A vacuum chamber's door hangs on two upright pins; this part holds one. Air draws the shut door inward, and the hinge must not resist. Sizes are in mm from the pin's axis with the door drawn in, at the hinge's mid-height.

- Pin: 5.94 across, moves from 1.15 forward to 0.5 rearward; 29.3 between head and clip.
- Door leaf: eye 13 across, 18 high over its bushes, swings 110°.
- Door: edge 7.5 inward, back face 4.5 rearward.
- Pocket in the front plate: 29.2 high, 64.5 inward with 4.5 corner radii, floor 17.3 rearward.
- Setting, ±1 fore and aft: M6 screws from behind, 29 and 42 inward, pull at 5 N m against M8 jack screws, 15.5 and 55.5 inward, tips 16.3 rearward.
- Load: complete door 170 N; 1.1 kN level if forced past its stop.
- 50,000 openings, unlubricated, 5 to 80 °C.
- 200 a year.

In a round hole the pin would hold the door back against the air. I therefore give it slots, 7.59 x 6.05 mm, which allow the full 1.65 mm of travel.

Two lugs stand on a foot that lies in the pocket. The gap of 18.4 mm leaves the bushes 0.4 mm of play, and its front edges flare by 1 mm to lead them in. The lugs are 10.6 mm thick together, so the pin presses with 1,100/(5.94 x 10.6) = 17 MPa. Their strength under misuse is to be tested.

The setting screws decide the foot. Each pulls with about 5,000/(0.2 x 6) = 4,170 N, 13.5 mm from its jack. At the threads, 9 mm of foot sees 4,170 x 13.5/(23 x 9²/6) = 181 MPa, against a yield of 240. 

The part is milled from 6061-T6. The slot is cut before the gap, so both lugs line up. Hard anodising, 25 µm, resists wear from the dry pin.

The part in build123d (millimetres):

```python
"""Hinge fork."""

from build123d import *

GAP = 2
STAND_OFF = 0.3
DOOR_W = 450
DOOR_X = -STAND_OFF
LEAF_T = 9
LEAF_H = 16
KNUCKLE_R = 6.5
PIN_X, PIN_Y = DOOR_X - LEAF_T / 2, DOOR_W / 2 + KNUCKLE_R + 1
PIN_D = 6
PIN_PLAY = 0.06
FLOAT = 1.15
SLOT_W, SLOT_SPARE = 6.05, 0.5  # with room for the anodising; the pin never bottoms under vacuum
SLOT_X, SLOT_L = (SLOT_SPARE - FLOAT) / 2, PIN_D - PIN_PLAY + SLOT_SPARE + FLOAT
BUSH_FLANGE_T = 1
END_PLAY = 0.4
FORK_H, FORK_L, FORK_FILLET, FORK_LEAD, FOOT_T, FOOT_SINK = 29, 60, 4.5, 1, 9, 0.5
FORK_GAP = LEAF_H + 2 * BUSH_FLANGE_T + END_PLAY
FOOT_X = GAP + FOOT_SINK - PIN_X  # from the pin to the foot
BACKING_Y = 197
FORK_SCREWS, JACKS, ANCHORS = [(BACKING_Y + pitch / 2, BACKING_Y - pitch / 2) for pitch in (13, 40, 25)]


def fork_outline():
    with BuildSketch() as outline:
        Circle(KNUCKLE_R)
        Polygon((0, KNUCKLE_R), (0, -KNUCKLE_R), (FOOT_X, -KNUCKLE_R), (FOOT_X, -FORK_L),
                (FOOT_X + FOOT_T, -FORK_L), (FOOT_X + FOOT_T, KNUCKLE_R), align=None)
        fillet(outline.vertices().sort_by_distance((FOOT_X, -KNUCKLE_R))[0], FORK_FILLET)
    return outline.sketch


with BuildPart() as fork:
    extrude(fork_outline(), FORK_H / 2, both=True)
    with BuildSketch(Plane.XZ):  # the gap flares to lead the bushes in
        with Locations((0, END_PLAY / 2)):
            Rectangle(2 * FOOT_X, FORK_GAP)
        with Locations((FORK_LEAD / 2 - KNUCKLE_R, END_PLAY / 2)):
            Trapezoid(FORK_GAP + 2 * FORK_LEAD, FORK_LEAD, 45, rotation=-90)
    extrude(amount=FORK_L, both=True, mode=Mode.SUBTRACT)
    with BuildSketch(), Locations((SLOT_X, 0)):
        SlotOverall(SLOT_L, SLOT_W)
    extrude(amount=FORK_H / 2, both=True, mode=Mode.SUBTRACT)
    with Locations(*[Pos(FOOT_X, y - PIN_Y) * Rot(0, -90, 0) for y in FORK_SCREWS]):
        Hole(6 / 2)

result = fork.part
```
